Two of these close under a screwdriver's nose, catch an M3 x 8 pan head screw (head 5.6 across) blown down a 7 mm bore, and open when the bit pushes it through. From the bit's axis and the nose's lower face: each swings on a 2 mm pin 10.5 out and 22 up, between lugs 10.4 apart. The nose's flank is 7 out. A spring, 3 mm across and 6 long when fitted, pushes outward with 9 N from a seat 5 out and 30.5 up. The 4 mm bit comes down to 23.5 below the face with about 50 N. At least 4 mm of the screw must show below. The yearly need is 600, each working some ten thousand times a shift.

The jaw is a lever around the nose: a leg beside it, with the pin and spring, and a foot beneath that meets its partner on the bit's axis. The spring acts 8.5 mm above the pin and the screw about 35 below, so each jaw closes with 9 x 8.5 / 35 = 2.2 N.

Inside, a 7.6 mm mouth takes the screw from the 7 mm bore without a ledge and narrows to 6.5. The head then lands on ramps that lean 30 degrees from the axis, with 5 mm of shank out through a 3.2 mm hole. The bit wedges the head down these ramps and the jaws part.

The leg stands 1 mm off the nose's flank. Its top, 12 mm above the pin, meets the flank at about 4.8 degrees and ends the swing.

Every screw rubs here, so I mill it from O1 tool steel, then harden it and grind the meeting faces.

CAD program (CadQuery, mm):

```python
"""Jaw, in its closed place: origin on the bit's axis, 47 above the nose's lower face; y points outward, z up."""

from math import cos, radians, sin, tan
import cadquery as cq

BORE_D = 6.5
NOSE_LOW = -47
JAW_TIP = -64
JAW_PIN = (10.5, -25)
JAW_SPRING_Z = -16.5
JAW_TOP = NOSE_LOW - 0.5
JAW_MOUTH, JAW_KNEE, JAW_RAMP, JAW_BORE = 7.6, -59.5, 30, 3.2  # the head of an ISO 7045 M3 x 8 rests on the ramps with 5 of its shank out


def make_jaw():
    top, bore, mouth, knee = JAW_TOP, BORE_D / 2, JAW_MOUTH / 2, (0, 0, JAW_KNEE)
    jaw = (
        cq.Workplane("YZ")
        .polyline([(8, -13), (13.5, -13), (13.5, -44), (3.2, JAW_TIP), (0, JAW_TIP), (0, top), (8, top)])
        .close()
        .extrude(5, both=True)
    )
    for y, z, r in [(13.5, -13, 2), (13.5, -44, 10), (8, top, 2.2)]:
        jaw = jaw.edges(cq.selectors.NearestToPointSelector((0, y, z))).fillet(r)

    above = cq.Workplane("XY", origin=(0, 0, top))
    jaw = jaw.cut(above.circle(bore).extrude(JAW_KNEE - top))
    jaw = jaw.cut(cq.Workplane("XY", origin=knee).sphere(bore, direct=(1, 0, 0)))

    # the ramp faces up and inwards, against the way the jaw opens
    slope = radians(JAW_RAMP)
    ramp = cq.Plane(origin=knee, xDir=(1, 0, 0), normal=(0, sin(slope), cos(slope)))
    jaw = jaw.cut(cq.Workplane(ramp).circle(bore).extrude(-10))

    jaw = jaw.cut(above.circle(JAW_BORE / 2).extrude(JAW_TIP - top))
    jaw = jaw.cut(
        cq.Workplane(
            obj=cq.Solid.makeCone(
                mouth, bore, (mouth - bore) / tan(radians(30)), cq.Vector(0, 0, top), cq.Vector(0, 0, -1)
            )
        )
    )
    jaw = jaw.cut(cq.Workplane("YZ").moveTo(*JAW_PIN).circle(2.2 / 2).extrude(5, both=True))
    return jaw.cut(cq.Workplane("XZ", origin=(0, 8, JAW_SPRING_Z)).circle(3.4 / 2).extrude(-3))


result = make_jaw()
```
